A crank at either end of a milling machine's table turns this screw to move the table 457 mm each way from the middle, through a bronze nut fixed in the saddle; 300 are needed a year. From the table's middle, its two 6204 bearings (20 bore, 14 wide) have their seats' outer faces at ±657.5, the right one locating it and the left one floating 0.5 each way, with a 0.5 shim ring between its inner ring and the dial's sleeve; beyond each face a dial's sleeve of 20 bore reaches to 58, then a crank with a hub 28 wide, 16 bore and a 5 mm key, held by an M12 nut. One turn must feed 0.2 in (5.08 mm), a clockwise crank must send the table away from the operator's hand at both ends, and 100 N on a 76 mm crank give up to 7.6 N m, among oil and some chips.

A feed of 0.2 in a turn calls for an Acme thread of 5.08 lead, here 31.75 mm across. It is right-handed, so a clockwise crank pushes the table away at either end. With friction at 0.15, 7.6 N m give 7,600 / 3.1 = 2,450 N. The 26 mm core, 1,300 between bearings, would buckle only near 9.87 x 206,000 x 22,400 / 1,300² = 27,000 N. C45 is enough, turned from bar; at 1,511 mm long it needs a lathe to match. The thread stops 25 inside each end of the table and runs out into 26 mm necks, whose shoulders meet the bearings. The left shoulder stands 0.5 further in, which centres that bearing in its float. The 20 and 16 mm seats end 1 short of the sleeve's end and the crank's face, so the nut clamps the stack. The two keyseats lie opposite each other, so one grip is up when the other is down.

The part in FreeCAD (millimetres):

```python
"""Table screw."""

import FreeCAD as App
import Part
from FreeCAD import Vector

X, Y, Z = Vector(1, 0, 0), Vector(0, 1, 0), Vector(0, 0, 1)
TABLE_L = 1245
LEAD_IN = (0.5, 1.5)  # the cone that starts a fit: on the radius, and along the axis


def turned(points):
    """A profile of (radius, z) revolved about z."""
    corners = [Vector(r, 0, z) for r, z in points]
    profile = Part.Face(Part.makePolygon(corners + corners[:1]))
    return profile.revolve(Vector(0, 0, 0), Z, 360)


def make_key(width, height, length, sunk, shaft, z):
    """A parallel key on the +x side of a shaft along z: sunk so deep, its middle at z, its ends round."""
    x, r = shaft / 2 - sunk, width / 2
    low, high = z - length / 2, z + length / 2
    a, b = Vector(x, -r, low + r), Vector(x, r, low + r)
    c, d = Vector(x, r, high - r), Vector(x, -r, high - r)
    slot = Part.Wire([
        Part.Arc(a, Vector(x, 0, low), b).toShape(),
        Part.LineSegment(b, c).toShape(),
        Part.Arc(c, Vector(x, 0, high), d).toShape(),
        Part.LineSegment(d, a).toShape(),
    ])
    return Part.Face(slot).extrude(X * height)


LEAD_D = 31.75
TABLE_BRACKET_L = 35
X_REACH = TABLE_L / 2 + TABLE_BRACKET_L
CRANK_SEAT = 58
CRANK_HUB = 28
CRANK_KEY = make_key(width=5, height=5, length=20, sunk=3, shaft=16, z=CRANK_SEAT + 12)
CRANKS = [  # x points to the grip
    App.Placement(Vector(0, 0, X_REACH), App.Rotation()),
    App.Placement(Vector(0, 0, -X_REACH), App.Rotation(Y, 180)),
]
X_FLOAT = 0.5


def shaft_end(length=CRANK_HUB - 1, stud=13):
    """Beyond the bearing: seat of the dial holder, seat of the crank, M12 stud, as (radius, z)."""
    return [
        (20 / 2, CRANK_SEAT - 1 - LEAD_IN[1]),
        (20 / 2 - LEAD_IN[0], CRANK_SEAT - 1),
        (16 / 2, CRANK_SEAT - 1),
        (16 / 2, CRANK_SEAT + length),
        (12 / 2, CRANK_SEAT + length),
        (12 / 2, CRANK_SEAT + length + stud),
        (0, CRANK_SEAT + length + stud),
    ]


points = [(r, -X_REACH - z) for r, z in reversed(shaft_end())]
points += [
    (20 / 2, 14 + X_FLOAT - X_REACH),
    (26 / 2, 14 + X_FLOAT - X_REACH),
    (26 / 2, 60 - X_REACH),
    (LEAD_D / 2, 60 - X_REACH),
    (LEAD_D / 2, X_REACH - 60),
    (26 / 2, X_REACH - 60),
    (26 / 2, X_REACH - 14),
    (20 / 2, X_REACH - 14),
]
points += [(r, X_REACH + z) for r, z in shaft_end()]

screw = turned(points)
for crank in CRANKS:
    screw = screw.cut(CRANK_KEY.transformed(crank.toMatrix()))

result = screw
Part.show(result)
```
